- Needed: 80 a year, two per machine, one for each lift column. The same piece must serve left and right.
- It ties the tops of two guide shafts and a lead screw to the column's upright.
- Datum: the screw's axis; x outward, y to the rear. The tops of the shafts and of the upright's cap lie in one plane; the screw's shoulder ends 2 mm below it, and its journal 10 mm above.
- Screw: 16 mm journal in a plain bush, 18 mm outside, 10 mm long.
- Guide shafts, 40 mm, end threads M12: x = −19, y = ±127.
- Upright: 50 × 150 mm, centred at x = 70, y = −82. Its cap has M10 threads at the centre and 50 mm in front and behind.
- Load: each shaft pushes with about 0.66 kN along y.
- Room: x from −41 to 115, inside the column's covers. At the rear the outer cover leans in: its inside runs from y = 169 at x = 20 to y = 77 at x = 100.

All the load lies in the plate's own plane, so a flat laser-cut plate of S235 is enough. The shafts push with 1.32 kN together, 89 mm beside the upright. That is 117 N m, or about 1.2 kN on each outer M10 screw.

I make it 10 mm thick, to match the bush, whose 18 mm seat is reamed. The inner edge is at x = −39, flush with the shafts, so they bear on their full ends and the cover keeps 2 mm.

The upright stands only beside the front half. Behind it the outline slants in from x = 100 to 20, since the cover leans in there, and nothing needs support. Clearance holes of 13.5 and 11 mm let the plate settle before the screws are tightened. With plain holes right through, it turns over for the other side.

CAD program (FreeCAD, mm):

```python
"""Top plate."""

import math

import FreeCAD as App
import Part
from FreeCAD import Vector

GUIDE_X, GUIDE_Y, SCREW_X, SCREW_Y = 426, (460, 714), 445, 587
BAR_T = 10
UPRIGHT_AT = (515, 505)
CAP_SCREWS = [(0, -50), (0, 0), (0, 50)]


def outline(corners, z=0.0):
    """The face at height z whose outline runs through corners (u, v, radius)."""
    n = len(corners)
    points = [Vector(u, v, z) for u, v, r in corners]
    ways = [(points[(k + 1) % n] - points[k]).normalize() for k in range(n)]
    arcs = []
    for k, (u, v, r) in enumerate(corners):
        a, b = ways[k - 1], ways[k]
        turn = math.atan2(a.cross(b).z, a.dot(b))
        at = points[k]
        run = r * math.tan(abs(turn) / 2)
        middle = at + (b - a).normalize() * (r * (1 / math.cos(turn / 2) - 1))
        arcs.append((at - a * run, middle, at + b * run))
    edges = []
    for k, (start, middle, end) in enumerate(arcs):
        edges.append(Part.Arc(start, middle, end).toShape())
        edges.append(Part.LineSegment(end, arcs[(k + 1) % n][0]).toShape())
    return Part.Face(Part.Wire(edges))


CLEAR = {3: 3.4, 4: 4.5, 5: 5.5, 6: 6.6, 8: 9, 10: 11, 12: 13.5}


def slab(corners, thickness):
    """A plate that lies evenly about the XY plane."""
    return outline(corners, -thickness / 2).extrude(Vector(0, 0, thickness))


def holes(points, d):
    """Cylinders to cut holes right through the plate."""
    return [Part.makeCylinder(d / 2, BAR_T + 2, Vector(x, y, -BAR_T / 2 - 1)) for x, y in points]


def make_top_plate():
    plate = slab([(-39, -168, 8), (100, -168, 8), (100, 4, 20), (20, 156, 28), (-39, 156, 8)], BAR_T)
    cutters = holes([(GUIDE_X - SCREW_X, y - SCREW_Y) for y in GUIDE_Y], CLEAR[12])
    cutters += holes([(0, 0)], 18)  # seat of the spindle's bush
    cutters += holes([(UPRIGHT_AT[0] - SCREW_X + x, UPRIGHT_AT[1] - SCREW_Y + y) for x, y in CAP_SCREWS], CLEAR[10])
    return plate.cut(cutters)


result = make_top_plate()
Part.show(result)
```
